At the end of a glazing crane's boom, a short jib bends down by 57° and carries the lifting head. Design its lower member.

Datum: the point where the two centre lines cross at the bend. The upper member is a rectangular tube, 50 mm wide and 110 mm high, and yours is welded to it there. Flat plates strap the bend on both sides, 50 mm apart. At the far end a mounting plate is welded on square, with its near face 551 mm from the datum. The head tilts about an axis at 640 mm.

A clamp for four hoses needs one M6 thread on the left side, 330 mm from the datum and 12 mm above the centre line.

Worst case: 300 kg of glass and a 103 kg head, held out beyond the tilt axis, bend the member with 5 kN m at the bend. 120 a year.

Matching the upper member's outside lets the two meet edge to edge and the strap plates lie flat. So I use the same section, 50 × 110 mm, in S355, standing on edge because the load bends it downwards.

A 4 mm wall gives about 160 MPa at 5 kN m, less than half the yield, before counting the straps.

The bend is a mitre: each tube is cut at half the angle, 28.5°, so that both cut faces are alike. This one measures 551 mm on its centre line, about 581 along the top and 521 along the underside. The other end is sawn square for the mounting plate.

The hose clamp's M6 thread is cut straight into the left wall. It lies near mid-height, where bending stress is low. Sawing, deburring, one drilled hole and a tap are all the work it needs.

The model, in CadQuery:

```python
"""Jib tube."""

from math import cos, radians, sin
import cadquery as cq

OUTER_ANGLE = 53
JIB_ANGLE = -4
JIB_W = 50
JIB_H = 110
JIB_WALL = 4
JIB_L = 640
JIB_CLAMP = (330, 12)
KNEE = OUTER_ANGLE - JIB_ANGLE
JIB_PLATE_T = 12
TILT_FOOT = 77
EDGE_BREAK = 0.3  # at 45 degrees, filed by hand on the square end, inside and out


def bar(w, h, r, y0, y1):
    return (
        cq.Workplane("XZ", origin=(0, y1, 0))
        .rect(w, h)
        .extrude(y1 - y0)
        .edges("|Y")
        .fillet(r)
    )


def tube(w, h, wall, y0, y1):
    """Cold-formed hollow section along y, w wide and h high, with its square end deburred."""
    return (
        bar(w, h, 2 * wall, y0, y1)
        .cut(bar(w - 2 * wall, h - 2 * wall, wall, y0, y1))
        .faces(">Y")
        .edges()
        .chamfer(EDGE_BREAK)
    )


knee_plane = cq.Plane(
    origin=(0, 0, 0),
    xDir=(1, 0, 0),
    normal=(0, cos(radians(KNEE / 2)), sin(radians(KNEE / 2))),
)
knee_waste = cq.Workplane(knee_plane).rect(4 * JIB_H, 4 * JIB_H).extrude(-2 * JIB_H)
clamp_hole = cq.Workplane("YZ").center(*JIB_CLAMP).circle(6 / 2).extrude(-JIB_W)

result = (
    tube(JIB_W, JIB_H, JIB_WALL, -JIB_H, JIB_L - TILT_FOOT - JIB_PLATE_T)
    .cut(knee_waste)
    .cut(clamp_hole)
)
```
